This arm joins a robot's cabinet door to a hidden hinge shaft; two arms carry each door. Datum: the hinge line, door shut, x to the robot's left, y backwards.

- Shaft: 10 mm, with a dimple for an M4 set screw that faces 328 degrees, at the arm's mid-height.
- Door panel: its inner face lies at y −32, with screw holes for M4 at x −54 and −44.
- The door swings 100 degrees anticlockwise. The fixed cover's edge, up to 44 mm from the hinge line at about 260 degrees, must stay clear throughout.
- A fixed 6 mm pin at (−5.5, −21.8) must stop the arm at 100 degrees. A guest's pull then puts 17.5 N m on each arm.
- At 100 degrees a 4 x 8 mm magnet must lie at (−41.5, −28).
- The arm passes a slot 12 mm high.

2,400 a year, indoors.

A straight arm would hit the cover's edge, so the arm goes round it: a bow with an inner radius of 45 mm, joined to a 22 mm hub by one spoke at 135 degrees. As the door opens, the edge enters the throat between hub and bow.

The whole shape is flat, so it is laser-cut from 8 mm 6061-T6 plate, which leaves 2 mm above and below in the slot. Spoke and bow are 10 mm wide. The guest's 17.5 N m over 8 × 10² / 6 = 133 mm³ gives about 130 MPa, roughly half of yield. The spoke's flank is what meets the stop pin, so no separate stop is needed.

The bow ends in a flat foot at y −32, with two M4 threads 9.5 mm deep in its edge. Its other end runs on to 114 degrees, where a 4.1 mm hole holds the magnet. The hub is reamed to 10.03 mm, countersunk on one side to lead the shaft in, and tapped M4 for the set screw.

CAD program (OpenSCAD, mm):

```openscad
// Gooseneck. Its origin lies on the hinge line. The bow swings round the edge of the side shell.

$fn = 96;
eps = 0.01;

PORTAL_Y = -166;
HINGE = [184, -136];
HINGE_ANGLE = 148;
SHAFT_D = 10;
NECK_R = 50;
NECK_W = 10;
NECK_T = 8;
HUB_D = 22;
NECK_SCREW_XS = [130, 140];
SPOKE_ANGLE = 135;
HUB_BORE = SHAFT_D + 0.03;
HUB_LEAD = SHAFT_D + 1;
PANEL_Y = PORTAL_Y - 2;
TAIL_ANGLE = 114;
END_ANGLE = 245;
PITCH = 0.7;  // M4

face = PANEL_Y - HINGE[1];
first = NECK_SCREW_XS[0] - HINGE[0];
last = NECK_SCREW_XS[1] - HINGE[0];

// A blind thread: its major diameter, the tap drill's run-out of three pitches, and the drill's point.
module tapped(d, pitch, depth) {
    core = (d - pitch) / 2;
    end = depth + 3 * pitch;
    rotate_extrude()
        polygon([[0, -eps], [d / 2, -eps], [d / 2, depth], [core, depth], [core, end], [0, end + 0.6 * core]]);
}

module on_bow(angle) {
    rotate(angle) translate([NECK_R, 0]) children();
}

module spoke() {
    hull() {
        circle(d = NECK_W);
        on_bow(SPOKE_ANGLE) circle(d = NECK_W);
    }
}

module bow() {
    inner = NECK_R - NECK_W / 2;
    outer = NECK_R + NECK_W / 2;
    polygon(concat(
        [for (a = [TAIL_ANGLE:1:END_ANGLE]) outer * [cos(a), sin(a)]],
        [for (a = [END_ANGLE:-1:TAIL_ANGLE]) inner * [cos(a), sin(a)]]
    ));
    for (a = [TAIL_ANGLE, END_ANGLE])
        on_bow(a) circle(d = NECK_W);
}

module foot() {
    r = 5;
    hull() {
        polygon([[first - 6, face], [last + 4, face], [last - 4, face + 20]]);
        translate([first - 6 + r, face + 20 - r]) circle(r);
    }
}

module profile() {
    difference() {
        union() {
            circle(d = HUB_D);
            spoke();
            bow();
            foot();
        }
        translate([-100, face - 50]) square([200, 50]);
        on_bow(TAIL_ANGLE) circle(d = 4.1);
    }
}

module neck() {
    lead = (HUB_LEAD - HUB_BORE) / 2;
    difference() {
        linear_extrude(NECK_T) profile();

        // Hub bore and its lead-in
        translate([0, 0, -eps]) cylinder(d = HUB_BORE, h = NECK_T + 2 * eps);
        translate([0, 0, NECK_T - lead])
            cylinder(r1 = HUB_BORE / 2, r2 = HUB_LEAD / 2 + eps, h = lead + eps);

        // Panel screws
        for (x = [first, last])
            translate([x, face, NECK_T / 2]) rotate([-90, 0, 0]) tapped(4, PITCH, 9.5);

        // Cross hole in the hub
        translate([0, 0, NECK_T / 2]) rotate([0, 90, HINGE_ANGLE + 180]) cylinder(d = 4, h = HUB_D);
    }
}

neck();
```
